A robot's plastic body shell, about 5 kg, hangs by its neck on this piece. Datum is the pan axis and the top of the neck plate; sizes in mm. On the plate stands a bearing housing of 46 diameter, 60 high, with a flange of 66 up to 6 and four screw heads up to 10, on a 56 circle at 45 degrees. Tapped M4 holes lie 45 before and behind the axis, and the plate ends at 52. The shell's neck is 80 wide inside, with a round of 2 in its upper corner; its top has a 70 hole, and its inner face must rest at 94. A neck cover with a 3 thick floor and a 50.4 bore sits in that hole, held by four M3 screws on a 57 circle at 45 degrees. A spindle flange of 44 turns from 96 up, and is already in place when this piece is lowered on. A push on the body brings up to 90 N sideways. Indoors, 150 a year.

The seat has to stand outside the flange, grip the housing and spread out again at the top. Sintering it in PA12 makes that one piece, without a tool.

A sleeve with a 46.3 mm bore slides over the spindle flange and down the housing. It starts 14 mm above the plate, clear of the screw heads, and holds the housing over 44 mm of height. So the housing takes the sideways push, and the feet mainly hold the seat down.

Two legs, 20 mm wide, pass the flange in front and behind, between the screw heads. Their feet are 6 mm thick and end at the plate's edge.

Above the housing the sleeve flares from 54 to 76 mm. The shell rests on the ring outside its 70 mm hole; 50 N on about 570 mm² is 0.09 MPa. A raised rim of 50 mm centres the neck cover. Four holes, 4 mm wide and 8 deep, take threaded inserts for its screws.

CAD program (CadQuery, mm):

```python
"""Neck seat. Stands on the neck plate, round the pan housing; the torso shell hangs on its top.
Heights count from the floor under the robot: the top of the neck plate lies at z = 1226, and the pan axis is z"""

import math
import cadquery as cq

CLEAR = {3: 3.4, 4: 4.5, 5: 5.5, 6: 6.6, 8: 9}  # clearance holes


def polar(r, angle):
    return (r * math.cos(math.radians(angle)), r * math.sin(math.radians(angle)))


def circle_of(d, count, first=0):
    """Evenly spaced places on a pitch circle."""
    return [polar(d / 2, first + 360 * k / count) for k in range(count)]


TORSO_WALL = 4
NECK_TOP = 1324
NECK_Z, NECK_T, NECK_PLATE = 1222, 4, (156, 104, 8, -16)
NECK_FACE = NECK_Z + NECK_T
PAN_D = 46
PAN_FLANGE = (66, 1232)
PAN_END = 1286
SEAT_TOP, SEAT_D, SEAT_PILOT, SEAT_HOLES = NECK_TOP - TORSO_WALL, 76, 50, circle_of(57, 4, 45)
SEAT_FEET, SEAT_FOOT = circle_of(90, 2, 90), (20, 6)


def turned(*points):
    """Revolves the outline (diameter, z) about z."""
    outline = cq.Workplane("XZ").polyline([(d / 2, z) for d, z in points]).close()
    return outline.revolve(360, (0, 0, 0), (0, 1, 0))


FLANK = "YZ"  # seen from the left; its z is the robot's x


def led_in(z, d, length, lead):
    """A hole for a pin, with a funnel at its mouth."""
    return turned((0, z), (d + 2 * lead, z), (d, z + lead), (d, z + length), (0, z + length))


bore, (w, t), low, reach = PAN_D + 0.3, SEAT_FOOT, PAN_FLANGE[1] + 8, NECK_PLATE[1] / 2
seat = (
    cq.Workplane(FLANK)
    .polyline([
        (PAN_FLANGE[0] / 2 + 1, NECK_FACE), (reach, NECK_FACE), (reach, NECK_FACE + t), (40, NECK_FACE + t),
        (40, low + 6), (PAN_D / 2, PAN_END - 6), (PAN_D / 2, low), (PAN_FLANGE[0] / 2 + 1, PAN_FLANGE[1] + 1),
    ])
    .close()
    .extrude(w / 2, both=True)
    .mirror("XZ", union=True)
)
seat = seat.union(turned(
    (0, low), (54, low), (54, SEAT_TOP - 22), (SEAT_D, SEAT_TOP - 8), (SEAT_D, SEAT_TOP - 0.5), (SEAT_D - 1, SEAT_TOP),
    (SEAT_PILOT, SEAT_TOP), (SEAT_PILOT, SEAT_TOP + 2.5), (SEAT_PILOT - 1, SEAT_TOP + 3), (0, SEAT_TOP + 3),
))
seat = seat.cut(led_in(low, bore, NECK_TOP - low, 1))
seat = seat.cut(
    cq.Workplane("XY", origin=(0, 0, NECK_FACE)).pushPoints(SEAT_FEET).circle(CLEAR[4] / 2).extrude(t)
)
seat = seat.cut(
    cq.Workplane("XY", origin=(0, 0, SEAT_TOP)).pushPoints(SEAT_HOLES).circle(4 / 2).extrude(-8)
)

result = seat
```
